- Closes the strainer branch of a steam trap, and is unscrewed to clean the screen.
- Datum: underside of the plug's head, on the gasket.
- Branch: cast iron, M22 × 1.5, thread starting 2 mm below the datum and running to 12.6 mm.
- Gasket: soft copper, 27 × 22.3 × 1.5, needing about 90 MPa to seal.
- Screen: a tube 16 mm across and 48 mm long. Its outer end lies 2.6 mm below the datum. The plug must hold it in line while both are pushed in.
- Tightened to 55 N m.
- Steam and dirty water at 1.0 MPa and 184 °C; tested at 1.5 MPa. Outdoors.
- Quantity: 5,000 a year.

A plug that is opened for cleaning must not rust into its iron thread, so it is brass. It is turned from 28 mm hexagon bar, with the gasket face, thread and socket cut in one chucking, then painted outside.

The 28 mm flats are just wide enough for a round face that covers the 27 mm gasket. At 55 N m the thread pulls with about 55 / (0.16 × 0.022) = 15.6 kN, or 86 MPa on the copper. The thread stops 1.2 mm short of the head and has no relief groove, so the gasket cannot drop into one.

The spigot is 10 mm long. A socket in its end, 16.2 mm wide and 8 mm deep, holds the screen with 0.2 mm of play and keeps it from tilting on the way in. The socket's floor stays 0.6 mm clear of the screen, so tightening never crushes it. The wall round the socket is 2 mm at the thread's root.

The part in CadQuery (millimetres):

```python
"""Strainer plug."""

from math import cos, radians, tan
import cadquery as cq

PLUG_M, PLUG_PITCH = 22, 1.5
EDGE, CROWN_ANGLE = 0.5, 15  # chamfer at the socket's mouth; slope of the corners at the head's top
PLUG_AF, PLUG_H = 28, 7.5  # drawn hexagon with turned chamfers
PLUG_L, PLUG_BORE, PLUG_DEPTH = 10, 16.2, 8  # the bore holds the screen in line on its way in


def hexagon(flats, height, top_angle=30):
    """A hexagon standing on z = 0, its corners chamfered at both ends."""
    face, corner, drop = hex_chamfer(flats)
    top_drop = hex_chamfer(flats, top_angle)[2]
    envelope = (
        cq.Workplane("XZ")
        .polyline([
            (0, 0),
            (face / 2, 0),
            (corner / 2, drop),
            (corner / 2, height - top_drop),
            (face / 2, height),
            (0, height),
        ])
        .close()
        .revolve(360, (0, 0), (0, 1))
    )
    return cq.Workplane("XY").polygon(6, flats / cos(radians(30))).extrude(height).intersect(envelope)


def hex_chamfer(flats, angle=30):
    """The chamfer of a hexagon: its diameter at the face, one just past the corners, and the drop between them."""
    face, corner = flats - 0.4, flats / cos(radians(30)) + 0.4
    return face, corner, (corner - face) / 2 * tan(radians(angle))


def root(major, pitch):
    """Diameter at the small end of a thread's start chamfer."""
    return major - 1.5 * pitch


def spigot(major, pitch, length):
    """A thread below a gasket face at z = 0."""
    return (
        cq.Workplane("XY")
        .circle(major / 2)
        .extrude(-length)
        .faces("<Z")
        .edges()
        .chamfer((major - root(major, pitch)) / 2)
    )


plug = (
    hexagon(PLUG_AF, PLUG_H, CROWN_ANGLE)
    .union(spigot(PLUG_M, PLUG_PITCH, PLUG_L))
    .faces("<Z")
    .workplane(origin=(0, 0, 0))
    .hole(PLUG_BORE, PLUG_DEPTH)
    .faces("<Z")
    .edges(cq.selectors.RadiusNthSelector(0))
    .chamfer(EDGE)
)

result = plug
```
